Each motor of a spray drone sits on a metal mount at its arm's end. A lower shell closes the mount and its wiring from below. Datum: the motor's axis at the tube's centre height, x outward, z up.

- The mount's flat underside is at z 20, with M4 threads at (26, ±24) and (-34, ±15). Below it hang the mount's tube clamp, from x -114 to -46 and down to z -26.7 with its screw, and two ribs, from x -52 to -10 at y ±21.6 to ±25.8 and down to z 9.
- The 40 mm arm tube enters from the inner end.
- An upper shell meets this one at z 20. Its edge runs from x 70 to -128 and is 128 mm wide; two 2.9 mm tapping screws come down at (-36, ±52).
- On two of the four arms a 0.5 kg spray head hangs from a seat at z -30, by four 3.5 mm tapping screws at (±12.5, ±21.7). Its 4 mm lead passes at x 0 and its 8 mm hose at x 17.5. The same shell serves all four arms; on the other two, the same screws hold a guard over the seat.
- Hosed down daily; water that gets in must not run into the spray head.
- 80,000 a year.

The shell carries a vibrating spray head and is wet with chemicals, so I mould it in glass-filled nylon with 2 mm walls. Its sides narrow from the rim to the floor, which frees it from the mould.

Four wells reach up from the floor to the mount. Each ends in a 2.5 mm web, so short M4 × 8 screws clamp the shell straight against the metal and their heads stay out of the way.

Water will get in past the tube and the motor, so the shell lets it out again. Five 5 mm holes drain the floor and the two hollow feet, which reach down to z -36. Lead and hose leave through standpipes that rise 8 mm above the floor, so the water on the floor finds the drains before it reaches the spray head. Water that runs along the lead and hose would still get in, because both come level out of the tube and turn straight down, and the pipes alone stand open round them, by 4 mm and 1 mm. So on the arms with a spray head I close each pipe with a rubber cap that grips its line: one 15 mm inside for the lead's 15.6 mm top, with a 3.5 mm hole, and one 13 mm inside for the hose's 13.6 mm top, with a 7.5 mm hole. The two tops stand only 2.9 mm apart, so the caps have thin walls, of 1 mm. They are separate parts, and the model shows the shell without them. They go onto the pipes before the shell is fitted; lead and hose are then drawn down through them, which presses them home.

The spray head's screws bite into bosses 10 mm high, because the 2 mm floor alone would strip. A notch with sloping sides lets the tube in and still draws from the mould.

The model, in build123d:

```python
"""Pod cover."""

from functools import cache
from math import cos, radians, sin, tan
from build123d import *

SIDES = (1, -1)
SHUT_OFF = 3.5  # where the halves of a mould slide onto each other
DIE_DRAFT = 1.5
TUBE_D = 40
MOUNT_TOP = 27
MOUNT_T = 7
CLAMP_IN = -114
POD_WALL = 2
POD_R = 3
POD_SEAM = 20
POD_FLOOR = -30
POD_FOOT = -36
POD_RIM = [(70, 29, 22), (36, 64, 26), (-38, 63, 26), (-68, 43, 20), (-128, 41, 10)]
POD_BASE = [(60, 22, 16), (29, 50, 20), (-28, 49, 20), (-60, 35, 20), (-119, 33, 8)]
POD_TOE = [(56, 19, 12), (42, 33, 5), (34.5, 33, 4.5)]
POD_HEEL = [(-86, 27, 5), (-115, 27, 6)]
DRAINS = [(46, 0, POD_FOOT), (-102, 0, POD_FOOT), (-56, 0, POD_FLOOR), (0, 42, POD_FLOOR), (0, -42, POD_FLOOR)]
STANDPIPE = 8
POD_SCREWS = [(26, 24), (26, -24), (-34, 15), (-34, -15)]
COLLAR_SCREW = (-36, 52)
WELL_FLOOR = 2.5
STALK_PCD = 50
HOSE_X = 17.5
X = Vector(1, 0, 0)
Z = Vector(0, 0, 1)
CLEAR = {3: 3.4, 4: 4.5, 5: 5.5, 6: 6.6, 8: 9}


def polar(r, angle, centre=(0, 0)):
    return centre[0] + r * cos(radians(angle)), centre[1] + r * sin(radians(angle))


STALK_SCREWS = [polar(STALK_PCD / 2, a) for a in (60, 120, 240, 300)]


def outline(points, plane=Plane.XY):
    """A polygon on a plane; a third number rounds that corner."""
    if sum(a[0] * b[1] - a[1] * b[0] for a, b in zip(points, points[1:] + points[:1])) < 0:
        points = points[::-1]
    face = Face(Wire.make_polygon([p[:2] for p in points]))
    for p in points:
        if len(p) > 2 and p[2] > 0:
            face = face.fillet_2d(p[2], [face.vertices().sort_by_distance((p[0], p[1], 0))[0]])
    return plane * face


def about_x(half):
    return half + [(p[0], -p[1], *p[2:]) for p in half[::-1] if p[1]]


def about_y(half):
    return half + [(-p[0], *p[1:]) for p in half[::-1] if p[0]]


def inset(points, by):
    """The polygon with every side moved inward."""
    way = 1 if sum(a[0] * b[1] - a[1] * b[0] for a, b in zip(points, points[1:] + points[:1])) > 0 else -1
    out = []
    for a, p, b in zip(points[-1:] + points[:-1], points, points[1:] + points[:1]):
        u, v = Vector(p[0] - a[0], p[1] - a[1]).normalized(), Vector(b[0] - p[0], b[1] - p[1]).normalized()
        step = Z.cross(u + v) * (way * by / (1 + u.dot(v)))
        convex = 1 if u.cross(v).Z * way > 0 else -1
        out.append((p[0] + step.X, p[1] + step.Y, *(max(r - convex * by, 0.3) if r else 0 for r in p[2:])))
    return out


def level(z):
    return Plane.XY.offset(z)


def rod(at, along, d, length, end_d=None):
    plane = Plane(at, z_dir=along)
    return Solid.make_cone(d / 2, end_d / 2, length, plane) if end_d is not None else Solid.make_cylinder(d / 2, length, plane)


def cut(*tools):
    add(list(tools), mode=Mode.SUBTRACT)


def taper(*sections):
    return Solid.make_loft([face.outer_wire() for face in sections], ruled=True)


def lean(depth, angle=DIE_DRAFT):
    return abs(depth) * tan(radians(angle))


def rooted(at, d, height, end_d, r):
    """A boss along z with a fillet round its foot, which reaches a little into the floor."""
    profile = [(0, -0.5), (d / 2 + r + 0.2, -0.5), (d / 2 + r + 0.2, 0), (d / 2, 0, r), (end_d / 2, height), (0, height)]
    return Pos(at) * Solid.revolve(outline(profile, Plane.XZ), 360, Axis.Z)


def blended(body, r, above=-999, below=999):
    """The body with every sharp edge rounded whose middle lies between two heights."""
    sides = {}
    for face in body.faces():
        for edge in face.edges():
            sides.setdefault(edge, []).append(face.normal_at(edge @ 0.5))
    return body.fillet(r, [edge for edge, normals in sides.items() if normals[0].get_angle(normals[-1]) > 2 and above < (edge @ 0.5).Z < below])


def pod_section(half, z, by=0):
    return outline(inset(about_x(half), by), level(z))


def blend(a, b, f):
    return [tuple(u + (v - u) * f for u, v in zip(p, q)) for p, q in zip(a, b)]


@cache
def pod_body(wall):
    height = POD_SEAM - POD_FLOOR
    body = taper(pod_section(blend(POD_BASE, POD_RIM, wall / height), POD_FLOOR + wall, wall),
                 pod_section(blend(POD_BASE, POD_RIM, 1 + wall / height), POD_SEAM + wall, wall))
    feet = [taper(pod_section(foot, POD_FOOT + wall, wall + 1), pod_section(foot, POD_FLOOR + wall, wall)) for foot in (POD_TOE, POD_HEEL)]
    body = blended(body, POD_R - wall, below=0) + [blended(foot, POD_R - 1 - wall / 2, below=POD_FLOOR - 1) for foot in feet]
    return body if wall else blended(body, POD_WALL / 2, below=0)


def pod_notch():
    """For the arm tube."""
    r = TUBE_D / 2 + 0.5
    return Solid.extrude(outline(about_y([(r - lean(r, SHUT_OFF), -r, r - 0.5), (r + lean(30, SHUT_OFF), 30)]), Plane.YZ.offset(CLAMP_IN + 4)), X * -60)


@cache
def make_pod_cover():
    floor, top, fillet_r = POD_FLOOR + POD_WALL, MOUNT_TOP - MOUNT_T, POD_WALL / 2
    with BuildPart() as part:
        add(pod_body(0))
        cut(pod_body(POD_WALL), pod_notch())
        for x, y in POD_SCREWS:  # screw wells
            add(rooted((x, y, floor), 13.6, top - floor, 12, fillet_r))
            cut(rod((x, y, POD_FLOOR), Z, 9.6, top - POD_FLOOR - WELL_FLOOR, 8), rod((x, y, top - WELL_FLOOR), Z, CLEAR[4], WELL_FLOOR))
        for s in SIDES:
            x, y = COLLAR_SCREW[0], s * COLLAR_SCREW[1]
            add(rod((x, y, POD_FLOOR), Z, 7, POD_SEAM - POD_FLOOR, 6) & pod_body(POD_WALL / 2))
            cut(rod((x, y, POD_SEAM), -Z, 2.4, 11, 2.2))
        for x, y in STALK_SCREWS:  # for the spray head or the guard
            add(rooted((x, y, floor), 7, 10, 6.6, fillet_r))
            cut(rod((x, y, POD_FLOOR), Z, 2.9, 10 + POD_WALL, 2.7))
        for x, d in ((0, 12), (HOSE_X, 10)):  # lead and hose leave through standpipes, so that water goes to the drains; rubber caps seal them round the lines
            add(rooted((x, 0, floor), d + 4, STANDPIPE, d + 3.6, fillet_r))
            cut(rod((x, 0, POD_FLOOR), Z, d, POD_WALL + STANDPIPE, d + 0.4))
        cut(*(rod(drain, Z, 5, POD_WALL) for drain in DRAINS))
    return part.part


result = make_pod_cover()
```
